The top of a server lifter's mast needs a cover that keeps fingers and dust from a turning screw end and some switch wires.

Heights count from the top face of the mast's end plate; x is forward from its rear face. Plate and mast share one outline: 68 mm deep, 72 mm wide, corner radii 18 mm in front and 4 mm behind. The plate is 20 mm thick, and the joint below it should be hidden too. The screw's lock nut, 20 mm across, turns at x = 35 on the middle line. It normally ends 6 mm up, but can rise to 16 mm. Two M4 threads are ready in the plate at x = 38, 25 mm either side of the middle.

It is knocked now and then, and comes off for belt changes. The material must not feed a fire. 400 a year.

At this size a simple mould pays, even for 400 a year, so the cap is injection moulded in flame-retardant ABS. Walls are an even 2.2 mm, and the sides have 0.7 degrees of draft.

It is 43 mm deep. Its ceiling lies 17.8 mm above the plate, which clears the risen lock nut by 1.8 mm. Its rim hangs 23 mm below the plate's top, and so laps the joint by 3 mm. The inside starts 0.6 mm clear of the outline at the rim, so it still slips over the plate after the draft has taken its share.

Screws through the top would have to be long, and would squeeze the ceiling down. Instead two wells lead down to the plate, each with a 2.2 mm floor and a 4.5 mm hole. Short M4 screws clamp that floor directly on metal, with their heads sunk out of the way. The top edge is rounded to 3.5 mm, for knocks.

The model, in FreeCAD:

```python
"""Cap. z = 0 is its rim, 23 mm below the plate's top face; x = 0 is the mast's rear face, and the front points to -x.
MAST_TOP and CAP_TOP count from the floor."""

import math

import FreeCAD as App
import Part
from FreeCAD import Vector

SIDES = (-1, 1)
MAST_D, MAST_W, MAST_FRONT_R, MAST_REAR_R = 68, 72, 18, 4
MAST_TOP = 1609
TOP_T = 20
HEAD_Z = MAST_TOP + TOP_T
CAP_H, CAP_TOP, CAP_T, CAP_WELLS = 43, 1649, 2.2, [(-38, s * 25) for s in SIDES]


def mast_outline(grow=0.0, z=0.0):
    front_x, front_y = MAST_FRONT_R - MAST_D, MAST_W / 2 - MAST_FRONT_R
    rear_x, rear_y = -MAST_REAR_R, MAST_W / 2 - MAST_REAR_R
    corners = [
        (rear_x, rear_y, MAST_REAR_R),
        (front_x, front_y, MAST_FRONT_R),
        (front_x, -front_y, MAST_FRONT_R),
        (rear_x, -rear_y, MAST_REAR_R),
    ]
    arcs = [
        Part.makeCircle(r + grow, Vector(x, y, z), Vector(0, 0, 1), 90 * i, 90 * (i + 1))
        for i, (x, y, r) in enumerate(corners)
    ]
    edges = []
    for arc, following in zip(arcs, arcs[1:] + arcs[:1]):
        start = arc.valueAt(arc.LastParameter)
        end = following.valueAt(following.FirstParameter)
        edges += [arc, Part.makeLine(start, end)]
    return Part.Wire(edges)


WELL_Z = HEAD_Z - CAP_TOP + CAP_H


def cap_form(t):
    """The cap's outside, less a skin of t."""
    grow = CAP_T + 0.6 - t
    height = CAP_H - t
    top_grow = grow - height * math.tan(math.radians(0.7))
    form = Part.makeLoft([mast_outline(grow), mast_outline(top_grow, height)], True, True)
    top_edges = [e for e in form.Edges if e.CenterOfMass.z > height - 0.01]
    form = form.makeFillet(3.5 - t, top_edges)
    wells = [  # screw wells
        Part.makeCone(4.5 + t, 4.9 + t, CAP_H / 2, Vector(x, y, WELL_Z + CAP_T - t))
        for x, y in CAP_WELLS
    ]
    form = form.cut(wells)
    # the rims and floors of the wells, by their centres
    (x, y0), (_, y1) = CAP_WELLS
    box = App.BoundBox(x - 1, y0 - 1, 0, x + 1, y1 + 1, CAP_H + 1)
    rims = [e for e in form.Edges if box.isInside(e.CenterOfMass)]
    return form.makeFillet(0.6, rims)


cap = cap_form(0).cut(cap_form(CAP_T))
holes = [Part.makeCylinder(2.25, CAP_H, Vector(x, y, 0)) for x, y in CAP_WELLS]

result = cap.cut(holes)
Part.show(result)
```
